The head of this toy robot holds its solar panel up to the sky. Datum: middle of the top; x across, y backward, z up.

The panel is 25 × 40 mm and 2.4 mm thick, and sits on 1 mm foam tape. Two 0.6 mm leads are soldered under it at (±4, 4.6) and leave at the back; a tug on them must not reach the solder.

The neck holds the head from below. Two 3 mm posts, 5 mm long, rise from z = −11 at (±7.2, −4). Two sprung hooks at x = ±6.9, y = 3.6, each 4.4 mm wide, have 0.45 mm barbs that face outward and catch at z = −3.4.

A separate face stands below the front, pushed on pegs from ahead. Its front is at y = −15.5 on the centre line, at z = −14, and the head should keep it from working loose. A child pulls the head off with up to 20 N. 200,000 a year.

Panel and tape together are 3.4 mm high. A recess of 25.5 × 40.5 mm and 3 mm deep holds them with 0.25 mm of play all round, and leaves the panel's clear top 0.4 mm proud of the rim.

The shell is ABS with 1.3 mm walls, moulded without slides. Three windows pierce the recess's floor, where the mould's halves shut on each other. The middle one, 14 × 8 mm, lets the leads through, and its side edges take the neck's hooks. The floor is sunk 0.35 mm there, so the barbs catch lower.

The posts enter 3.05 mm sockets: they only locate, and the hooks hold.

A cross rib behind the solder has two V notches, which narrow from 1.2 to 0.4 mm. Each 0.6 mm lead wedges in one, so a tug stops there. Clips at the back guide the leads out. A rib on the centre line comes down to z = −14.5 just ahead of the face and keeps it on its pegs.

Left solid, the rim before and behind the recess and at its corners would be up to 4 mm thick, and the ears that rise on both sides of the panel some 3 mm. Beside 1.3 mm walls, both would leave sink marks, so rim and ears are hollow from below, with walls of 0.9 to 1.3 mm. Only in the two front corners, where the recess's wall and the skin run together, some 2 mm remain and may sink faintly. The ribs that cross these hollows reach up to their roof, so that the mould's core can leave.

The five-sided badge on each flank is 0.2 mm deep. Cut straight in, its upper edges would overhang it, and the mould would tear them as it opens. So they are cut straight up, and the recess runs out of the slope some 0.5 mm higher.

The model, in build123d:

```python
"""Head."""

from math import atan2, cos, radians, tan
from build123d import *

WALL, THIN_WALL, SOCKET_WALL, RIB_T = 1.3, 1.1, 1.15, 1
DRAFT, RIB_DRAFT = 1.0, 0.6
LEAD = 0.3  # lead-in on pegs, shafts and bores
TIGHT = 0.015  # push fits, on the diameter: with their short seats, a thumb closes them
SNUG = 0.05
SEAT = 1.6  # straight length of a push fit; the rest is relieved, and has draft
FLOAT = 0.2  # end float
FAR = 40  # reach of cuts that go right through
CENTRE = (0, 0)
HEAD_ROWS = [(-18, 17.2, 18.8, 17, -24, 24), (3, 16.2, 18.1, 16.5, -20.9, 23)]  # z, half widths front, middle and rear, front and rear corners
ROOF_ROWS = [(-20, 25, 23.7, 22), (4, 11.8, 14.6, 12)]  # the sloping facets along the top: z and half widths
HEAD_BOW, HEAD_BOW_R, HEAD_CORNER, HEAD_EDGE, HEAD_CREASES = (3.2, 1.2), (62, 120), 1.4, 0.6, (-11, 14.5)
HEAD_RIM = [(-32, -15), (-23, -15), (-14, -16.2), (-3.5, -16.7), (0.5, -13.9), (8.5, -13.7), (14.2, -8.2), (15.6, -8), (21.3, -9.8), (30, -10)]
RIM_NOTCH_AT, RIM_NOTCH_D = (-7, -16.2), 2
EAR = [(-2.2, 0, 2), (0.6, 2.4, 2), (10, 1.6, 30), (19, 0, 10)]
PANEL, PANEL_PLAY, RECESS = (25, 40), 0.25, 3
BOARD_CORNER = 0.6
HEAD_WINDOWS = [(-12.6, 20, 10), (4.6, 14, 8), (15.2, 14, 7.4)]  # y, width, length
POST_AT = (7.2, -4)
POST_D = 3
SOCKET_END = -11
BROW = (11.6, 9.4, 2.4, 0.4)  # notch in the brow: widths, height, depth
SEAM_Y, SEAM_W, SEAM_X = 2.8, 1, 18
BADGE = [(0, 0.6, 0.2), (2.3, -1.7, 0.2), (1.4, -4.4, 0.2), (-1.4, -4.4, 0.2), (-2.3, -1.7, 0.2)]  # five-sided recess over each seam
BADGE_DEPTH = 0.2
CROSS_RIB_Y, CROSS_RIB_END = 10, -8
CLIP_X, CLIP_Y, CLIP_PITCH, CLIP_END = 4, 19.4, 2.3, -8.6
PINCH, PINCH_Z = (1.2, 0.4), -5  # a V in the cross rib, into which each lead is wedged, takes the pull off its solder
FORK_X, FORK, FORK_END = 2, (1.2, 4), -9.5
HEAD_HOOK_Y = 3.6
HEAD_HOOK_W = 4.4
HEAD_REBATE = 0.35
FACE_STOP = (-15.7, -14.5)  # rib in the head that keeps the face on its pegs
CUT, KEEP = Mode.SUBTRACT, Mode.INTERSECT


def rise(length, angle=DRAFT):
    return abs(length) * tan(radians(angle))


def rect(x0, x1, y0, y1, radius=0):
    return [(x0, y0, radius), (x1, y0, radius), (x1, y1, radius), (x0, y1, radius)]


def around(at, width, height, radius=0):
    return rect(at[0] - width / 2, at[0] + width / 2, at[1] - height / 2, at[1] + height / 2, radius)


def under(line, depth=60):
    """All that lies under a line of points, as an outline."""
    return [*((x, y, 0) for x, y in line), (line[-1][0], line[-1][1] - depth, 0), (line[0][0], line[-1][1] - depth, 0)]


def outline(points, plane=Plane.XY, z=0, inset=0):
    """A sketch of straight sides and round corners, moved in by inset."""
    corners = [Vector(p[0], p[1]) for p in points]
    sense = 1 if sum(a.cross(b).Z for a, b in zip(corners, corners[1:] + corners[:1])) > 0 else -1
    bends = []
    for k, corner in enumerate(corners):
        come, go = (corner - corners[k - 1]).normalized(), (corners[(k + 1) % len(corners)] - corner).normalized()
        turn = atan2(come.cross(go).Z, come.dot(go))
        inward = Vector(-come.Y - go.Y, come.X + go.X).normalized() * sense
        radius = points[k][2] and max(points[k][2] - (inset if turn * sense > 0 else -inset), 0.15)
        bends.append((corner + inward * inset / cos(turn / 2), radius * tan(abs(turn) / 2), come, go, abs(turn)))
    marks = []
    for k, (corner, reach, come, go, turn) in enumerate(bends):
        reach *= min(1, *(0.98 * (corner - other).length / (reach + far + 1e-9) for other, far, *_ in (bends[k - 1], bends[(k + 1) % len(bends)])))
        marks.append((corner - come * reach, corner + (go - come).normalized() * reach * tan(turn / 4), corner + go * reach))
    with BuildSketch(plane.offset(z)) as sketch:
        with BuildLine():
            for k, (start, middle, end) in enumerate(marks):
                Line(marks[k - 1][2], start)
                if points[k][2]:
                    ThreePointArc(start, middle, end)
        make_face()
    return sketch.sketch


def prism(points, z0, z1, plane=Plane.XY, inset=0, mode=Mode.ADD):
    extrude(outline(points, plane, z0, inset), z1 - z0, dir=plane.z_dir, mode=mode)


def stack(points, levels, plane=Plane.XY, mode=Mode.ADD):
    """An outline lofted through levels of (z, inset)."""
    loft([outline(points, plane, z, inset) for z, inset in levels], ruled=True, mode=mode)


def drafted(points, z0, z1, plane=Plane.XY, inset=0, draft=DRAFT, mode=Mode.ADD):
    """An outline drawn from z0 to z1, narrowing by the draft."""
    stack(points, [(z0, inset), (z1, inset + rise(z1 - z0, draft))], plane, mode)


def upright_plane(plane, at=(0, 0)):
    """The plane through at that holds that plane's x and its normal."""
    return Plane(plane.from_local_coords((*at, 0)), x_dir=plane.x_dir, z_dir=-plane.y_dir)


def turned(profile, at=(0, 0), plane=Plane.XY, mode=Mode.ADD):
    """A profile of (radius, z) revolved about the plane's normal through at."""
    side, ends = upright_plane(plane, at), [(0, profile[0][1]), *profile, (0, profile[-1][1])]
    revolve(outline([(r, z, 0) for r, z in ends], side), Axis(side.origin, plane.z_dir), mode=mode)


def boss(at, d, root, tip, plane=Plane.XY, draft=DRAFT, mode=Mode.ADD):
    """A round boss, d across at its tip."""
    turned([(d / 2 + rise(tip - root, draft), root), (d / 2, tip)], at, plane, mode)


def socket(at, d, mouth, end, tight=TIGHT):
    """The hole for a plug of that diameter: it grips, or has play where tight is negative, as here."""
    inward, r = 1 if end > mouth else -1, (d - tight) / 2
    seat = mouth + inward * SEAT
    turned([(r + LEAD, mouth), (r, mouth + inward * LEAD), (r, seat), (r - rise(end - seat, RIB_DRAFT), end)], at, mode=CUT)


def creases(faces, chosen):
    """The edges where faces whose normal is chosen meet the others, but for the underside's."""
    picked = [e for f in faces if chosen(f.normal_at()) for e in f.edges()]
    floor = min(f.bounding_box().min.Z for f in faces)
    return [e for e in picked if picked.count(e) == 1 and e.bounding_box().max.Z > floor + 0.1]


def head_body(wall=0.0):
    """The head's skin from below its rim to above its ears, or the room that lies a wall inside it."""
    sections, facets = [], []
    for z, front, middle, rear in ROOF_ROWS:
        side = [(front, -30, 0), (middle, HEAD_CREASES[0] + 2, 60), (middle, HEAD_CREASES[1] - 2, 60), (rear, 30, 0)]
        facets.append(outline([*side, *((-x, y, r) for x, y, r in side[::-1])], z=z, inset=wall))
    for z, front, middle, rear, nose, nape in HEAD_ROWS:
        side = [(front, nose, HEAD_CORNER), (middle, HEAD_CREASES[0], 10), (middle, HEAD_CREASES[1], 20), (rear, nape, HEAD_CORNER + 0.6)]
        points = [(0, nose - HEAD_BOW[0], HEAD_BOW_R[0]), *side, (0, nape + HEAD_BOW[1], HEAD_BOW_R[1]), *((-x, y, r) for x, y, r in side[::-1])]
        sections.append(outline(points, z=z, inset=wall))
    with BuildPart() as skin:
        loft(sections, ruled=True)
        loft(facets, ruled=True, mode=KEEP)
    return skin.part


def rim_notch():
    (y, z), r = RIM_NOTCH_AT, RIM_NOTCH_D / 2
    return [(y - r - 0.2, z - 2, 0), (y + r + 0.2, z - 2, 0), (y + r, z + r, r - 0.1), (y - r, z + r, r - 0.1)]


width, length = (v + 2 * PANEL_PLAY for v in PANEL)
tray, floor = around(CENTRE, width, length, BOARD_CORNER), -RECESS - WALL
sky = [(-FAR, 0, 0), *EAR, (FAR, 0, 0), (FAR, FAR, 0), (-FAR, FAR, 0)]
with BuildPart() as inside:
    for side in (-1, 1):
        boss((side * POST_AT[0], POST_AT[1]), POST_D + 2 * SOCKET_WALL, -RECESS, SOCKET_END)
        drafted(rect(side * POST_AT[0], side * FAR, POST_AT[1] - RIB_T / 2, POST_AT[1] + RIB_T / 2), CROSS_RIB_END, -1, draft=-RIB_DRAFT)
        drafted(around((side * SEAM_X, SEAM_Y), 2 * WALL, SEAM_W + 2), HEAD_ROWS[0][0], -RECESS, draft=-RIB_DRAFT)
        drafted(around((side * FORK_X, POST_AT[1]), *FORK), FORK_END, -RECESS, draft=-RIB_DRAFT)
        for x in (side * CLIP_X - CLIP_PITCH / 2, side * CLIP_X + CLIP_PITCH / 2):
            drafted(rect(x - RIB_T / 2, x + RIB_T / 2, CLIP_Y, FAR), CLIP_END, -1, draft=-RIB_DRAFT)
    drafted(around((0, CROSS_RIB_Y), 2 * FAR, RIB_T), CROSS_RIB_END, 1, draft=-RIB_DRAFT)  # up to the roof of the hollow ears
    drafted(rect(-RIB_T / 2, RIB_T / 2, -FAR, FACE_STOP[0]), FACE_STOP[1], -1, draft=-RIB_DRAFT)
    add(head_body(WALL / 2), mode=KEEP)
with BuildPart() as room:
    add(head_body(WALL))
    prism(sky, -FAR, FAR, Plane.YZ, -WALL, CUT)  # the room rises into rim and ears, to a wall below their top
    drafted(around(CENTRE, width + 2 * THIN_WALL, length + 2 * THIN_WALL), floor, EAR[1][1], draft=-DRAFT, mode=CUT)
with BuildPart() as brow:
    prism([(-BROW[0] / 2 - 0.5, 1, 0), (-BROW[1] / 2, -BROW[2], 0), (BROW[1] / 2, -BROW[2], 0), (BROW[0] / 2 + 0.5, 1, 0)], length / 2, FAR, Plane.XZ)
    add(head_body(BROW[3]), mode=CUT)
# Above its upper edges a badge runs straight up out of the slope, so that the mould can open.
# peak and eaves: half widths of the badges' floor at their top corner, and twice as far down as their side corners
(low, _, wide, _), (high, _, narrow, _) = ROOF_ROWS
peak, eaves = (wide - (wide - narrow) * (z - low) / (high - low) - BADGE_DEPTH for z in (BADGE[0][1], 2 * BADGE[1][1] - BADGE[0][1]))
half = BADGE[1][0]
with BuildPart() as badges:
    prism([(SEAM_Y + y, z, r) for y, z, r in [(-half, EAR[1][1], 0), (half, EAR[1][1], 0), *BADGE[1:]]], -FAR, FAR, Plane.YZ)
    add(head_body(BADGE_DEPTH), mode=CUT)
    upper = [(eaves, SEAM_Y - 2 * half, 0), (peak, SEAM_Y, 0), (eaves, SEAM_Y + 2 * half, 0)]
    prism(upper + [(-x, y, r) for x, y, r in upper[::-1]], -FAR, FAR, mode=CUT)
with BuildPart() as head:
    add(head_body())
    prism(sky, -FAR, FAR, Plane.YZ, mode=CUT)
    fillet(creases(head.faces(), lambda n: abs(n.X) < 0.001 and n.Z > 0.5), HEAD_EDGE)
    add(brow.part, mode=CUT)
    add(badges.part, mode=CUT)
    add(room.part, mode=CUT)
    add(inside.part)
    drafted(around(CENTRE, width + FLOAT, 2 * FAR), 0, 5, draft=-3, mode=CUT)
    prism(under(HEAD_RIM), -FAR, FAR, Plane.YZ, mode=CUT)
    prism(rim_notch(), -FAR, FAR, Plane.YZ, mode=CUT)
    drafted(tray, -RECESS, 0.5, draft=-DRAFT, mode=CUT)
    for y, w, l in HEAD_WINDOWS:
        prism(around((0, y), w, l, 0.5), floor - 0.5, -RECESS, mode=CUT)
    prism(around((0, HEAD_HOOK_Y), HEAD_WINDOWS[1][1] + 2 * RIB_T, HEAD_HOOK_W + 2 * FLOAT), -RECESS - HEAD_REBATE, -RECESS, mode=CUT)
    for side in (-1, 1):
        socket((side * POST_AT[0], POST_AT[1]), POST_D, SOCKET_END, floor, -SNUG)
        stack(around((side * CLIP_X, CROSS_RIB_Y), PINCH[0], 3 * RIB_T), [(CROSS_RIB_END, 0), (PINCH_Z, (PINCH[0] - PINCH[1]) / 2)], mode=CUT)
        drafted(rect(side * SEAM_X, side * FAR, SEAM_Y - SEAM_W / 2, SEAM_Y + SEAM_W / 2), HEAD_ROWS[0][0], 0, draft=-RIB_DRAFT, mode=CUT)

result = head.part
```
